We need a cover for the two lid hinges at the back of a floor-cleaning robot, to keep fingers and dirt off them. Datum: the hinge seat, directly below the pin axis and midway between the hinges; x points ahead. The seat is the top of a stack of shims under the leaves, 5 mm above the tank as drawn and 0 to 10 mm as set.

The fixed leaves are 3 mm thick, lie on the seat from x -30 to -6.5, and reach y ±57. Their end stops rise 15 mm above the seat, at x -2 to 3. Two of the leaves' M5 screws, at x -22, y ±44, may also hold the cover; their button heads are 9.5 mm across. The fixed leaves are slotted, so that hinges and pin can be set up to 3 mm ahead or back over the screws. The lid swings up through 90° just ahead of the pin, and its own leaves then stand from x 3, so stay behind x 3 and below 20 mm.

The only loads are knocks and the screws' clamping. It gets splashed with detergent. 300 a year.

The cover has to clear stops 15 mm high in a space 20 mm high, and use two screws that are already there. At 300 a year a small shell with deep wells is best printed in PA12 powder, without a mould.

It is 18 mm high with a 2 mm wall, which leaves 16 mm inside, 1 mm over the stops. It is 140 mm wide, to pass outside the leaves, and 46 mm long. The front is open at x 2, where the lid swings. That is 1 mm behind the open leaves. Round holes would tie the cap to the screws: with the hinges set 3 mm back, the leaves would strike its front edge by 2 mm. So the holes, counterbores and posts are slots, 6 mm longer in x than they are wide (5.5 x 11.5, 10.5 x 16.5 and 14.5 x 20.5 mm), and the cap shifts with the hinges and keeps its 1 mm.

Each screw sits in a well, a post 14.5 mm wide with a counterbore 10.5 mm wide. The post's foot stands on the leaf, so the screw clamps a solid 2 mm floor and does not bend the shell. The foot's rear 2 mm hang over the leaf's edge, but no screw head reaches that far. The heads lie deep below the top. They are shorter than the slots, and leave 1 mm open at each end, or 4 mm at one end with the hinges set 3 mm off. Dirt and splashes would run through there into the leaves' slots, so a plug of closed-cell foam, 10 mm thick and 1 mm larger than the well each way, is pressed in over each head. The sides lean in by 12° and the top edge has a 10 mm radius, so nothing catches a cloth.

The rim ends level with the seat, so it hangs 5 mm above the tank, and up to 10 mm with all the shims in. Dirt and splashes would get in there. So a strip of EPDM rubber, 1 mm thick and 20 mm high, is stuck 8 mm deep inside its three walls and trimmed to touch the tank once the shims are set. It follows the walls' lean of 12°, so its free 12 mm reach 11.7 mm down, enough for all the shims. The strip and the two foam plugs are pieces of their own, and the model below shows the cap without them.

The part in build123d (millimetres):

```python
"""Hinge cap. The dark cap at the middle of the lid's rear edge; the hinges' outer screws hold it, sunk in two wells.

Drawn in the robot's coordinates: the brief's datum lies at x 11, y 0, z 1175."""

from build123d import *

SIDES = (1, -1)  # left, right
LID_REAR_R = 10
HINGE_FLOAT = 6  # the hinges can be set 3 ahead or back over their screws
HINGE_X, HINGE_Y, HINGE_SEAT, LEAF_T = 11, 29, 1175, 3  # the leaves lie under the lid, and the bases under a cap behind it
HINGE_HOLES = {leaf: [(x, side * HINGE_Y + dy) for side in SIDES for dy in (15, -15)] for leaf, x in (("tank", HINGE_X - 22), ("lid", HINGE_X + 46))}
CAP_SIZE, CAP_WALL, CAP_DRAFT = (46, 140, 18), 2, 12
CAP_SCREWS = [(x, y) for x, y in HINGE_HOLES["tank"] if abs(y) > HINGE_Y]


def cap_form(inset):
    length, width, height = CAP_SIZE
    with BuildPart(mode=Mode.PRIVATE) as form:
        with BuildSketch(Plane((HINGE_X + 2, 0, HINGE_SEAT))):
            RectangleRounded(2 * (length - inset), width - 2 * inset, 16 - inset)
        extrude(amount=height - inset, taper=CAP_DRAFT)
        fillet(form.faces().sort_by(Axis.Z)[-1].edges(), LID_REAR_R - inset)
        split(bisect_by=Plane.YZ.offset(HINGE_X + 2), keep=Keep.BOTTOM)
    return form.part


with BuildPart() as cap:
    add(cap_form(0))
    add(cap_form(CAP_WALL), mode=Mode.SUBTRACT)
    # Posts, counterbores and holes are slots, so that the cap shifts with the hinges
    for low, high, width, mode in ((LEAF_T, CAP_SIZE[2] - 1, 14.5, Mode.ADD),
                                   (LEAF_T + CAP_WALL, CAP_SIZE[2], 10.5, Mode.SUBTRACT),
                                   (0, CAP_SIZE[2], 5.5, Mode.SUBTRACT)):
        with BuildSketch(Plane.XY.offset(HINGE_SEAT + low)):
            with Locations(*CAP_SCREWS):
                SlotCenterToCenter(HINGE_FLOAT, width)
        extrude(amount=high - low, mode=mode)
    # A rubber strip, stuck inside the three walls at fitting, closes the gap between rim and tank

result = cap.part
```
